A robot thumb swings about an upright axis and bends about a level one. This bracket carries both. Datum: swing axis at the wrist face, y outward, z up, x across; mm.

- Swing: 3 mm journals on the axis, in two frame arms of 5 mm radius. The faces of their bushes are at z 26 and z 43.5. Swing is 120 degrees.
- Swing drive: an upright 2 mm pin at x -3.2, y -4.7. The rod's end, 4.7 high, is centred on z 37.5 and brings 150 N.
- Bend: a 3 mm pivot at y 10, z 41, in bushes 4 mm outside. The thumb's bosses, 6.2 across, face it at x ±4.7.
- Bend drive: a 2 mm pin, 10 long, at y 12.1, z 18.7. The rod's end, 4.7 wide, brings up to 485 N.
- A 2 mm pin turns at y 8.3, z 46.7, with links outside x ±5.6.
- At both ends of the swing, sides at x ±5.5 land on frame shoulders between z 21 and 25.

1,000 a year.

Bores in two directions, two slots and close positions between them decide the process: I mill the bracket from 7075-T6 plate. The strong alloy keeps it light with pins pressed straight into it.

The body is an 11 mm slab, so its plain sides are the swing stops and leave 0.1 mm to the links. The hub is 17.4 mm high and fits between the bush faces with 0.05 mm of play at each end. The journals' bore runs right through, so that a drift can take them out.

In front of the lower frame arm a leg reaches down to the bend pin. It stays 0.5 mm clear of the arm. A 4.9 mm slot takes the rod's end, and the pin has about 2.35 mm of full seat on each side: 485 / (2 × 2 × 2.35) = 52 MPa. A second 4.9 mm slot, from behind, takes the swing rod. Both faces are recessed to x ±4.5 round the bend pivot for the thumb's bosses.

The part in CadQuery (millimetres):

```python
"""Thumb bracket. Swings between the skeleton's arms, and carries the thumb's base pivot"""

import math
import cadquery as cq

PIVOT_D, PIN_D = 3, 2
PIN_RUN = 2.03
PRESS = 0.02  # by which a dowel's seat is reamed under size, and a bush is made over size
BUSH_D = 4
LEAD_IN = 0.2  # at the mouths of small seats
COLLAR_D = 4.6
SWING_POSE = 120
SWING_CRANK, SWING_PHASE, SWING_Z = 5.7, 4, 37.5  # the crank takes the whole stroke, and lags by so many degrees that its lever is the same at both ends
THUMB_BASE = (10, 41)
THUMB_ANCHOR = (8.3, 46.7)
THUMB_PUSH = (12.1, 18.7)
HUB_HALF, ARM_Z, ARM_T, ARM_R = 5.5, (21, 44.5), 4, 5
PIVOT_HALF, PIVOT_RECESS = 4.5, 8  # each face is recessed, so wide, for the boss of an arm
FLANGE_T = 1
END_PLAY = 0.05
HUB_Z = (ARM_Z[0] + ARM_T + FLANGE_T + END_PLAY, ARM_Z[1] - FLANGE_T - END_PLAY)
ROD_END_SLOT = COLLAR_D + 0.3


def outline(corners):
    """The outline around corners (y, z, fillet) and eyes (y, z, 0, radius), counterclockwise."""
    sides, ends = [], []
    for p, q in zip(corners, corners[1:] + corners[:1]):
        r0, r1 = (c[3] if len(c) > 3 else 0 for c in (p, q))
        a, b = cq.Vector(*p[:2]), cq.Vector(*q[:2])
        angle = math.atan2(b.y - a.y, b.x - a.x) - math.asin((r1 - r0) / (b - a).Length)
        way = cq.Vector(math.cos(angle), math.sin(angle))
        out = cq.Vector(way.y, -way.x)
        sides.append((a + out * r0, way, b + out * r1))
    for c, (_, before, a), (b, after, _) in zip(corners, sides[-1:] + sides, sides):
        if len(c) < 4:
            run = c[2] * math.tan(before.getAngle(after) / 2) if len(c) > 2 else 0
            a, b = a - before * run, b + after * run
        ends.append((a, b))
    start = ends[0][1]
    profile = cq.Workplane("YZ").moveTo(start.x, start.y)
    for a, b in ends[1:] + ends[:1]:
        profile = profile.lineTo(a.x, a.y)
        if (b - a).Length > 1e-6:
            profile = profile.tangentArcPoint(b, relative=False)
    return profile.close()


def bore(at, along, d, depth, countersink):
    """What a drill or reamer and a countersink take away."""
    r, mouth = d / 2, countersink / 2
    half = [(0, -0.4), (mouth, -0.4), (mouth, 0), (r, mouth - r), (r, depth), (0, depth + 0.6 * r)]
    tool = cq.Workplane("XZ").polyline(half).close().revolve(360, (0, 0), (0, 1))
    return tool.val().moved(cq.Location(cq.Plane(at, normal=along)))


def from_both_sides(half, at, d, lead=LEAD_IN):
    """A hole along X that is reamed in line, with a lead-in at each mouth."""
    return [bore((half, *at), (-1, 0, 0), d, 2 * half + 0.8, d + 2 * lead),
            bore((-half, *at), (1, 0, 0), d - 0.1, 2 * lead, d + 2 * lead)]


SWING_ANGLE = math.radians(SWING_POSE + SWING_PHASE - 90)
SWING_PIN = (-SWING_CRANK * math.sin(SWING_ANGLE), -SWING_CRANK * math.cos(SWING_ANGLE))  # (x, y) on the thumb bracket


def thumb_bracket_outline():
    low, high, slot = *HUB_Z, ROD_END_SLOT / 2
    clear = ARM_R + 0.5
    return [(-7.8, SWING_Z - slot - 3.4, 0.5), (-4.5, SWING_Z - slot - 3.4, 1.6), (-4.5, low, 1), (clear, low, 1.5),
            (clear, 19.5, 3), (*THUMB_PUSH, 0, 3), (11, 27, 4), (11, 33, 4), (*THUMB_BASE, 0, 3.8), (*THUMB_ANCHOR, 0, 2.4), (clear, high, 1.5), (-7.8, high, 0.5),
            (-7.8, SWING_Z + slot), (3.6, SWING_Z + slot, 1.6), (3.6, SWING_Z - slot, 1.6), (-7.8, SWING_Z - slot)]


PUSH_SLOT_TO = 26  # the rod end's slot, from below
THUMB_BRACKET_HOLES = [*from_both_sides(PIVOT_HALF, THUMB_BASE, BUSH_D, 0.3), *from_both_sides(HUB_HALF, THUMB_ANCHOR, PIN_RUN), *from_both_sides(HUB_HALF, THUMB_PUSH, PIN_D - PRESS)]
THUMB_BRACKET_AXIAL = [bore((0, 0, HUB_Z[0]), (0, 0, 1), PIVOT_D - PRESS, HUB_Z[1] - HUB_Z[0] + 1, PIVOT_D - PRESS + 0.6),
                       bore((0, 0, HUB_Z[1]), (0, 0, -1), PIVOT_D - 0.1, 0.6, PIVOT_D + 0.6),
                       bore((*SWING_PIN, HUB_Z[1]), (0, 0, -1), PIN_D - PRESS, 10.6, PIN_D - PRESS + 2 * LEAD_IN)]

bracket = outline(thumb_bracket_outline()).extrude(HUB_HALF, both=True)

push_slot = (
    cq.Workplane("XY", origin=(0, 12, PUSH_SLOT_TO))
    .rect(ROD_END_SLOT, 16)
    .extrude(-15)
    .edges("|Z")
    .fillet(1.6)
)
bracket = bracket.cut(push_slot)

for side in (-1, 1):
    recess = (
        cq.Workplane("YZ", origin=(side * PIVOT_HALF, THUMB_BASE[0] + PIVOT_RECESS / 2, THUMB_BASE[1]))
        .slot2D(2 * PIVOT_RECESS, PIVOT_RECESS)
        .extrude(side * HUB_HALF)
    )
    bracket = bracket.cut(recess)

for hole in THUMB_BRACKET_HOLES + THUMB_BRACKET_AXIAL:
    bracket = bracket.cut(cq.Workplane(obj=hole))

result = bracket
```
